The driver figure in our rover needs a seat that he can be taken off. It stands on one hollow acetal stud, 4.8 mm across with a 2.9 mm bore and 1.7 mm high, which rises from a collar 6 mm across; the stud's axis and foot plane are zero, X forward.

- Lever mounts, 6.8 mm across and 6 mm high, stand on either side at x = 0, y = ±8.
- The figure is 15.4 mm wide. The undersides of his legs lie at z = 3.2, with sockets for 4.8 x 1.7 mm studs at x = 12, y = ±4. His feet end at x = 16.
- The console's post rises at x = 24, from an arm that runs under the seat from x = 12 with its top at z = -1.1.
- The block that carries the stud has a flat rim along its rear edge, from x = -10.9 to x = -11.8, at z = -0.9.

Each leg lets go at about 5 N. The seat should stay behind when he is lifted, and a child may swivel it. Indoor use; 50,000 a year.

The lever mounts leave 9.2 mm between them, but the figure is 15.4 mm wide, so the seat is bottle-shaped. It is 7.8 mm wide at the stud, 0.7 mm clear of each mount, and widens to 15.8 mm in front of them. It ends at x = 15.9, level with the feet, and is 3.2 mm thick to meet the legs.

ABS moulds this as a small plate with two studs on top. The wide part and the tail are hollowed 1.9 mm deep from below, which leaves a 1.3 mm top. The mould parts at the lower rim.

The socket is plain and 0.04 mm tight, for an estimated 28 N. Without a tail, a straight lift of 10 N at x = 12 would pry about the rear of the collar: 10 x 15 / 3 = 50 N at the stud. That is 22 N more than it holds, and the seat would come away with him unless the child held it. So a tail 6 mm wide runs back to x = -11.8, with a foot at its end that reaches 0.9 mm down to the block's rear rim. The lift then pries about that foot, at least 11 mm behind the stud: 10 x 23 / 11 = 21 N, which the socket holds with 7 N over, the worth of 0.01 mm of its fit.

The model, in CadQuery:

```python
"""Seat."""

import cadquery as cq

PITCH = 8
STUD_D, STUD_H = 4.8, 1.7
SOCKET_DEPTH = 1.9
PLATE_H = 3.2
PLAY = 0.1  # a piece stands this far inside its cell of the grid
DRAFT = 0.7
LEAD_IN = 0.25
SEAT_OUTLINE = [(-3.9, 3.9), (3.9, 3.9), (5, 7.9), (15.9, 7.9)]  # one half, from the stud pin under it
SEAT_STUD_X, BRICK_WALL = 12, 1.3
TAIL_X, TAIL_W, TAIL_HOLLOW_L = -11.8, 6, 6.6
TAIL_FOOT = (0.8, 5, 0.9)  # bears on the rear rim of the block below when the driver is lifted
FIRM = 0.04
SIDES = (-1, 1)


def firm_socket(interference=FIRM):
    """A plain socket that grips its stud all round, up from its mouth at z = 0; on a hollow stud it holds about 7 N for each 0.01."""
    return cq.Workplane("XY").circle((STUD_D - interference) / 2).extrude(SOCKET_DEPTH)


def peg(diameter, length):
    """A peg or stud up from z = 0, with a lead-in at its end."""
    return cq.Workplane("XY").circle(diameter / 2).extrude(length).faces(">Z").edges().chamfer(LEAD_IN)


outline = [(x, -y) for x, y in SEAT_OUTLINE] + SEAT_OUTLINE[::-1]
plate = cq.Sketch().polygon(outline + outline[:1]).vertices().fillet(0.4)
seat = cq.Workplane("XY").placeSketch(plate).extrude(PLATE_H, taper=DRAFT)

# the tail, which runs into the plate as far as the stud's axis
tail = cq.Sketch().rect(-TAIL_X, TAIL_W).vertices().fillet(0.4)
seat = seat.union(
    cq.Workplane("XY", origin=(TAIL_X / 2, 0, 0)).placeSketch(tail).extrude(PLATE_H, taper=DRAFT)
)

seat = seat.cut(firm_socket())
seat = seat.cut(
    cq.Workplane("XY", origin=(SEAT_STUD_X - 1.5, 0, 0))
    .box(PITCH, 2 * (PITCH - PLAY - BRICK_WALL), SOCKET_DEPTH, centered=(True, True, False))
)
seat = seat.cut(
    cq.Workplane("XY", origin=(TAIL_X + BRICK_WALL, 0, 0))
    .box(TAIL_HOLLOW_L, TAIL_W - 2 * BRICK_WALL, SOCKET_DEPTH, centered=(False, True, False))
)
seat = seat.union(
    cq.Workplane("XY", origin=(TAIL_X, 0, -TAIL_FOOT[2]))
    .box(*TAIL_FOOT, centered=(False, True, False))
)
for y in SIDES:
    seat = seat.union(peg(STUD_D, STUD_H).translate((SEAT_STUD_X, y * PITCH / 2, PLATE_H)))

result = seat
```
